- Rain cap for the small chimney of an electric compass lamp in an open boat.
- Datum: the chimney's top edge, on its axis; depths run down.
- Chimney: brass tube, 21.5 mm outside radius, 0.8 mm wall. Its top 8 mm is cut away, apart from four tabs 10 mm wide that carry this part.
- Warm air from a 3 W bulb must get out through those openings, and falling rain must stay out.
- It is in full view and should have the stepped outline of an old ship's lamp.
- Room: 40 mm radius, because a dome stands beside it.
- Salt spray; no iron, as a compass is close by.
- 300 a year.

Rain falls at a slant, so the skirt has to come lower than the openings it covers. It ends 10.3 mm below the chimney's top, 2.3 mm past the bottom of the vents.

The skirt's inside radius is 28.7 mm, which leaves a 7.2 mm gap round the tube. That ring of about 1,130 mm² is larger than the vents themselves, some 760 mm², so the cap does not choke them.

The cap is spun from 0.8 mm brass C260 in one piece, 59 mm across and 20 mm high, with a slightly domed top and two steps. The lower step does work as well: its inside widens past the tube's radius just at the tabs' tops, so the cap centres itself there for soldering. All corners are rounded for spinning. The tightest is at the root of the upper step, where the sheet lies on the inner side of the bend: the 1.6 mm in `COWL_LINE` leaves 0.8 mm on the outside face. A radius of 0.9 mm there would leave only 0.1 mm, which a spinning roller cannot follow. Tumbling and bronzing finish it.

CAD program (FreeCAD, mm):

```python
"""Cowl.

The origin is the middle of the crown's underside, 9.2 mm above the chimney's top edge; z runs up.
"""

import math

import FreeCAD as App
import Part
from FreeCAD import Vector

SHEET = 0.8
COWL_LINE = [(0, 0), (10, 0, 40), (17.8, -1.6, 1.6), (17.8, -5.2, 1.6), (20.5, -5.8, 1.6), (21.4, -9.4, 2), (28.7, -14.4, 2), (28.7, -19.5)]


def left(d):
    """The direction square to d, on its left."""
    return Vector(-d.z, 0, d.x)


def bent(corners, t=0):
    """Points of a line through the corners, rounded at each bend, and moved t to the left.

    Between the two ends, each bend gives the start, middle and end of its arc.
    """
    pts = [Vector(c[0], 0, c[1]) for c in corners]
    dirs = [(q - p).normalize() for p, q in zip(pts, pts[1:])]
    points = [pts[0] + left(dirs[0]) * t]
    for p, c, d0, d1 in zip(pts[1:-1], corners[1:-1], dirs, dirs[1:]):
        # the radius is positive where the line turns left
        r = math.copysign(c[2], left(d0).dot(d1))
        setback = c[2] * math.tan(d0.getAngle(d1) / 2)
        centre = p - d0 * setback + left(d0) * r
        points += [centre + left(d) * (t - r) for d in (d0, (d0 + d1).normalize(), d1)]
    points.append(pts[-1] + left(dirs[-1]) * t)
    return points


def follow(points):
    """The edges of a bent line, from its first point on."""
    edges = []
    start = points[0]
    for i in range(1, len(points) - 1, 3):
        edges.append(Part.LineSegment(start, points[i]).toShape())
        edges.append(Part.Arc(points[i], points[i + 1], points[i + 2]).toShape())
        start = points[i + 2]
    edges.append(Part.LineSegment(start, points[-1]).toShape())
    return edges


def wall(corners, t):
    """The section of sheet that lies t thick to the left of a bent line (to the right, if t is negative)."""
    near = bent(corners)
    far = bent(corners, t)[::-1]
    edges = follow(near)
    edges.append(Part.LineSegment(near[-1], far[0]).toShape())
    edges += follow(far)
    edges.append(Part.LineSegment(far[-1], near[0]).toShape())
    return Part.Face(Part.Wire(edges))


section = wall(COWL_LINE, SHEET)

result = section.revolve(Vector(0, 0, 0), Vector(0, 0, 1), 360)
Part.show(result)
```
